Right knee of an exoskeleton: this part closes the drive's housing toward the wearer and holds the encoder for the joint's angle. 60 a year.

Datum: knee axis, x forward, y up the thigh, z = 0 at the drive frame's inner face, the wearer at negative z.
- Frame: 3.4 mm holes at (±32, 51) and (±32, 100); the first two start as 5.5 mm bores, 2 mm deep. M3 screws pass on into the outer shell.
- Outer shell: rim at z = −11.5. Outline: 42.6 mm radius round the axis, straight flanks to 8 mm corners centred at (±30.5, 102).
- The thigh link enters through the shell's top. Below its liner an opening 49 mm wide stays, up to z = 7.
- Shank arm: 80 mm round at the axis and 44 mm wide below it, inner face at z = −18.7, swings from straight down to 110° rearward. Its magnet's face is at z = −15.7, in a recess 26 mm across. The shank's cover, 54 mm wide at its top, swings with the arm: it starts 45 mm below the axis where z is above −15, and 55 mm below it from there down to z = −21.
- Encoder: 16 × 3 mm, on the axis, 1.4 mm from the magnet. Its flat lead and that of the shoe's sensors, which coils round it in the arm's recess, run up to the board.
- Circuit board, 56 × 60 mm, centred at y = 75.
- The wearer leans on the lid at the axis with 200 N.
- Depth available: to z = −26.

The wearer pushes at the axis, but the nearest fixing is 51 mm above it, and the shank passes only 0.8 mm over the floor. So stiffness decides. A 4 mm aluminium floor about 81 mm wide, held rigidly at the lower screws and without help from its walls, bends 0.3 mm at the axis under 200 N and about 0.7 mm at its lower edge, at about 50 MPa. But the tray also tilts at those screws, since it bends between them and the upper ones. Even with the walls' help there, that adds about 0.1 mm at the axis and 0.14 mm at the lower edge, which makes 0.8 mm: such a lid can touch the shank. So the floor is 6 mm thick, out to z = −25.5, and 4 mm under the board. Its lower edge then moves less than 0.5 mm, even without the walls. That still has to be tried. In nylon, some forty times softer, it would press on the shank. I mill the lid from a 6061 block in two set-ups.

It is a tray 14 mm deep with 2 mm walls, and the edge toward the leg is rounded to 4 mm. The wall is cut away where the shank swings. Four 7 mm posts reach the frame, and two of them end in 5.46 mm spigots that centre the encoder on the axis. Countersunk M3 screws run through the posts. At 35 mm long they reach 3.5 mm into the outer shell's inserts, more than their own diameter.

The encoder and the two flat leads lie in a recess 0.6 mm deep. Under the board the floor drops to 4 mm, which gives wires more room. A thin upright wall at the top closes the opening under the thigh link.

The model, in build123d:

```python
"""Knee lid R. The program's z = 173 is the brief's z = 0; x and y are the same."""

import math
from functools import cache
from build123d import *

RIGHT, LEFT = 1, -1
WALL = 2
SLIP = 0.04
CLEAR = {3: 3.4, 4: 4.5, 5: 5.5, 6: 6.6}
SUNK_HEAD = {3: 6.72, 4: 8.96, 5: 11.2, 6: 13.44}  # ISO 10642
ENCODER_D = 16
ENCODER_SUNK = 0.6


def polar(radius, angle):
    return radius * math.cos(math.radians(angle)), radius * math.sin(math.radians(angle))


def grid(xs, ys):
    return [(x, y) for x in xs for y in ys]


def pair(half):
    return -half, half


class Wrap:
    """A plate that runs along the body's side, turns a quarter round it and goes on behind it; s runs along its middle."""

    def __init__(self, x, z, radius, thick):
        self.x, self.z, self.radius, self.thick = x, z, radius, thick
        self.middle = radius + thick / 2
        self.end = x - self.middle * math.pi / 2
        self.inner, self.outer = z + radius, z + radius + thick
        self.front, self.back = radius - x, radius + thick - x

    def behind(self, z):
        return self.end - (self.z - z)

    def turn(self, s):
        return min(max((self.x - s) / self.middle, 0), math.pi / 2)

    def normal(self, s):
        return Vector(-math.sin(self.turn(s)), 0, math.cos(self.turn(s)))

    def point(self, s, y, depth):
        turn = self.turn(s)
        along = Vector(math.cos(turn), 0, math.sin(turn)) * (s - self.x + turn * self.middle)
        return Vector(self.x, y, self.z) + self.normal(s) * (self.radius + depth) + along

    def edge(self, heights, share):
        """An edge's height in the turn, from its heights at the start, the middle and the end."""
        start, middle, end = heights
        t = 2 * share - 1
        return middle + (end - start) / 2 * t + ((start + end) / 2 - middle) * t * t


LOWER = Wrap(-37, 127, 64, 8)
LINER = 2.5
KNEE_FRAME_Z = (173, LOWER.inner)
TONGUE_Z = 183
KNEE_SHELL_SCREWS = grid(pair(32), (51, 100))
POST_D, POST_SPIGOT, LID_FLOOR, LID_EDGE, LID_WELL = 7, (5.5, 1.5), 6, 4, (pair(26), (58, 104))  # a floor of 4 could bend as far as the shank
LID_SPIGOTS, LID_SWEEP = KNEE_SHELL_SCREWS[::2], (132, 318)
KNEE_OUTLINE = [(26, -48, 10), (0, 0, 42.6), (30.5, 102, 8), (-30.5, 102, 8), (0, 0, 42.6), (-26, -48, 10)]
KNEE_Z = (147.5, 214.5)
KNEE_SEAM = 161.5


def rounded(corners):
    """A polygon whose corners (x, y, radius) are rounded."""
    with BuildSketch() as sketch:
        with BuildLine():
            Polyline([c[:2] for c in corners], close=True)
        make_face()
        for x, y, radius in corners:
            if radius:
                fillet(sketch.vertices().sort_by_distance((x, y, 0))[0], radius)
    return sketch.sketch


def oblong(xs, ys, radius=0):
    return rounded([(x, y, radius) for x, y in ((xs[0], ys[0]), (xs[1], ys[0]), (xs[1], ys[1]), (xs[0], ys[1]))])


def belt(circles, inset=0):
    """The outline that runs counter-clockwise round circles (x, y, radius); a negative radius is a hollow."""
    circles = [(Vector(x, y), r - inset) for x, y, r in circles]
    normals = []
    for (a, ra), (b, rb) in zip(circles, circles[1:] + circles[:1]):
        normals.append(math.degrees(math.atan2((b - a).Y, (b - a).X) - math.acos((ra - rb) / (b - a).length)))
    with BuildSketch() as sketch:
        with BuildLine():
            for k, (centre, r) in enumerate(circles):
                start, end = normals[k - 1], normals[k]
                sweep = (end - start) % 360 - (360 if r < 0 else 0)
                ThreePointArc(*(centre + Vector(polar(r, start + sweep * f)) for f in (0, 0.5, 1)))
                following, next_r = circles[(k + 1) % len(circles)]
                Line(centre + Vector(polar(r, end)), following + Vector(polar(next_r, end)))
        make_face()
    return sketch.sketch


def discs(points, d, bore=0):
    with BuildSketch() as sketch:
        with Locations(*points):
            Circle(d / 2)
            if bore:
                Circle(bore / 2, mode=Mode.SUBTRACT)
    return sketch.sketch


def disc(d, bore=0):
    return discs([(0, 0)], d, bore)


def slots(ends, width):
    with BuildSketch() as sketch:
        for a, b in ends:
            middle = (Vector(a) + Vector(b)) / 2
            SlotCenterPoint(middle, b, width)
    return sketch.sketch


def sector(inner, outer, start, end):
    with BuildSketch() as sketch:
        with BuildLine():
            for r in (inner, outer):
                ThreePointArc(*(polar(r, a) for a in (start, (start + end) / 2, end)))
            for a in (start, end):
                Line(polar(inner, a), polar(outer, a))
        make_face()
    return sketch.sketch


def pad(sketch, start, end, plane=Plane.XY, mode=Mode.ADD):
    """Extrudes a sketch from one level of a plane to another."""
    extrude(plane.offset(start) * sketch, amount=end - start, dir=plane.z_dir, mode=mode)


def pocket(sketch, start, end, plane=Plane.XY):
    pad(sketch, start, end, plane, Mode.SUBTRACT)


def spin(profile, mode=Mode.ADD, at=((0, 0),), plane=Plane.XY):
    """Revolves a profile of (radius, level) about the plane's normal, at each of some points."""
    solid = Solid.revolve(Face(Wire.make_polygon([(r, 0, z) for r, z in profile])), 360, Axis.Z)
    add([plane.location * Pos(*point) * solid for point in at], mode=mode)


def countersinks(points, d, face, end, plane=Plane.XY, clear=None):
    """Clearance holes for ISO 10642 screws, from the face that takes the head."""
    way, head, shank = math.copysign(1, end - face), SUNK_HEAD[d] / 2, (clear or CLEAR[d]) / 2
    spin([(0, face - way), (head, face - way), (head, face), (shank, face + way * (head - shank)), (shank, end), (0, end)], Mode.SUBTRACT, points, plane)


def soften(part, radius, end=-1, axis=Axis.Z):
    """Rounds the outline of a part's highest (-1) or lowest (0) face."""
    fillet(part.faces().sort_by(axis)[end].outer_wire().edges(), radius)


def block(sketch, start, end, radius):
    """A solid whose edges are rounded at its end."""
    with BuildPart() as part:
        pad(sketch, start, end)
        soften(part, radius, -1 if end > start else 0)
    return part.part


KNEE_TUB = KNEE_OUTLINE[1:4]


@cache
def make_knee_lid_r():
    """Metal, since it holds the output encoder and takes the push of the wearer's knee; two spigots locate it on the frame."""
    floor, seat, (near, far), post = KNEE_Z[0] + LID_FLOOR, KNEE_FRAME_Z[0], KNEE_SHELL_SCREWS[2:], POST_D / 2
    end = KNEE_TUB[1][1] + KNEE_TUB[1][2]
    with BuildSketch() as hollow:
        add(belt(KNEE_TUB, WALL))
        for side in (RIGHT, LEFT):
            add(slots([((side * near[0], near[1]), (side * 2 * near[0], near[1]))], POST_D), mode=Mode.SUBTRACT)
            add(oblong(sorted((side * (far[0] - post), side * 2 * far[0])), (far[1] - post, 2 * end), post), mode=Mode.SUBTRACT)
        fillet([v for v in hollow.vertices() if v.Y > end - WALL - 0.01 or (v.Y > near[1] - POST_D and abs(v.X) > near[0] + 1)], 3.2)
    with BuildPart() as lid:
        add(block(belt(KNEE_TUB), KNEE_SEAM, KNEE_Z[0], LID_EDGE))
        pocket(hollow.sketch, floor, KNEE_SEAM)
        pocket(sector(30, 90, *LID_SWEEP), floor, KNEE_SEAM)  # the shank's sweep
        pocket(oblong(*LID_WELL, 6), KNEE_Z[0] + 2 * WALL, floor)
        pocket(disc(ENCODER_D + 0.1) + slots([((0, 0), (0, 44))], 9), floor - ENCODER_SUNK, floor)  # the encoder and the flat leads
        pad(oblong(pair(24.3), (end - WALL, end)), KNEE_SEAM, TONGUE_Z - LINER - 0.6)
        pad(discs(KNEE_SHELL_SCREWS, POST_D), KNEE_SEAM, seat)
        pad(discs(LID_SPIGOTS, POST_SPIGOT[0] - SLIP), seat, seat + POST_SPIGOT[1])
        countersinks(KNEE_SHELL_SCREWS, 3, KNEE_Z[0], seat + POST_SPIGOT[1])
    return lid.part


result = make_knee_lid_r()
```
